Along the top and bottom edges of a 1,293 mm wide opening in a control cabinet's 2 mm front sheet, a ledge must carry two doors of about 4 kg each, the post between them and two door switches. Measured from the opening's middle and back from the sheet's inner face, the threaded door pins (M10 x 1) stand at ±634.5 and 8 mm, the post's M5 screws at ±10 and 35 mm, and the switches' M4 screws at ±90 and ±110 and 39 mm. The switches are fitted only at the top, but one design should serve both edges; that makes 400 a year for an indoor workshop.

Two-millimetre sheet cannot hold a door pin, so the threads need a solid bar behind it. A flat bar of S235, tapped and welded in, does this without folding or milling. Flats are rolled 45 or 50 mm wide, not the 48 mm needed here, so it is laser-cut from 10 mm plate and its holes are drilled.

Thickness follows the largest thread: 10 mm gives the M10 x 1 holes one diameter of thread. The bar is 48 mm deep, which leaves 9 mm behind the axis of the switch screws. At 1,313 mm it runs 10 mm past the opening at each end, and so has metal around the outermost pins.

Those pins leave only 3 mm of bar in front of their holes. I accept that because the cabinet's front sheet lies against this edge.

All holes go right through and lie symmetrically about the middle. The same bar therefore fits above or below, and the lower one simply keeps four unused M4 holes.

CAD program (FreeCAD, mm):

```python
"""Door ledge. x = 0 is the opening's middle; the front sheet's inner face lies at y = -136, and y grows toward the back; z = 0 is the bar's top."""

import FreeCAD as App
import Part
from FreeCAD import Vector

SIDES = (-1, 1)
DOOR_PIVOT = 10
DOOR_FLANGE = 20
DOOR_GAP = 2
PIVOT_THREAD = 10
CABINET_T = 2
CABINET_FRONT = -138
OPENING_W = 1293
LEDGE_W, LEDGE_T, MULLION_W = 48, 10, 40
CABINET_DOORS = [(s * (OPENING_W / 2 - DOOR_GAP - DOOR_PIVOT), CABINET_FRONT + DOOR_PIVOT) for s in SIDES]
MULLION_Y = CABINET_FRONT + DOOR_FLANGE
DOOR_SWITCHES = [(s * 100, MULLION_Y + 9) for s in (1, -1)]  # under the upper ledge
LEDGE_L = OPENING_W + 20
DOOR_SWITCH_SCREWS = [(x + s * 10, y + 12) for x, y in DOOR_SWITCHES for s in SIDES]
MULLION_SCREWS = [(s * max(MULLION_W / 2 - 40, 10), MULLION_Y + 17) for s in SIDES]


def holes(d, places):
    """Holes through the ledge."""
    return [Part.makeCylinder(d / 2, LEDGE_T + 2, Vector(x, y, -LEDGE_T - 1)) for x, y in places]


# carries the pivots, the mullion and the door switches
ledge = Part.makeBox(LEDGE_L, LEDGE_W, LEDGE_T, Vector(-LEDGE_L / 2, CABINET_FRONT + CABINET_T, -LEDGE_T))
ledge = ledge.cut(holes(PIVOT_THREAD, CABINET_DOORS) + holes(5, MULLION_SCREWS) + holes(4, DOOR_SWITCH_SCREWS))

result = ledge
Part.show(result)
```
